A small hinge pin is needed for the magnetic release of a circuit breaker, three per breaker and 600,000 a year.

- It joins a U-shaped armature to the bracket inside it. The armature's ears are 2.5 mm thick, with inner faces 16.6 mm apart and 3.0 mm holes.
- The bracket's two walls are 1 mm thick, with outer faces 16 mm apart and 3.2 mm holes. The armature swings 10° on them.
- The pin goes in from one side, after the armature is in place.
- It must not creep out under vibration. There is about 2 mm of room beyond each ear.
- Load: a few newtons from a spring, and a light blow at each short circuit.
- It sits near a heater, in still air.

With a load of only a few newtons, plain C10C wire is strong enough unhardened. The pin is cut from drawn 3 mm wire, whose surface already serves as a bearing, and zinc plated.

It is 21.6 mm long, flush with the outer faces of both ears, so nothing sticks out to catch its neighbours.

The last 2.5 mm to go in is knurled, exactly the thickness of one ear. The smooth part slides through the first ear, the bracket and the far ear, and the knurl then bites into the first ear. That holds the pin without a head, clip or riveting in a crowded place. The pin turns with the armature, and the 0.2 mm of play in the bracket's holes forms the hinge.

The model, in FreeCAD:

```python
"""Armature pin."""

import FreeCAD as App
import Part
from FreeCAD import Vector

PIN = 3
KNURL_L = 2.5
BRACKET_T = 1
BRACKET_X = 7
ARMATURE_T = 2.5
EAR_X = BRACKET_X + BRACKET_T + 0.3


def stepped(*steps):
    """A round piece from (diameter, from, to) steps along z."""
    pieces = [Part.makeCylinder(d / 2, z1 - z0, Vector(0, 0, z0)) for d, z0, z1 in steps]
    return pieces[0].multiFuse(pieces[1:]).removeSplitter()


d = PIN
half = EAR_X + ARMATURE_T

result = stepped((d, -half, half), (d + 0.1, half - KNURL_L, half))
Part.show(result)
```
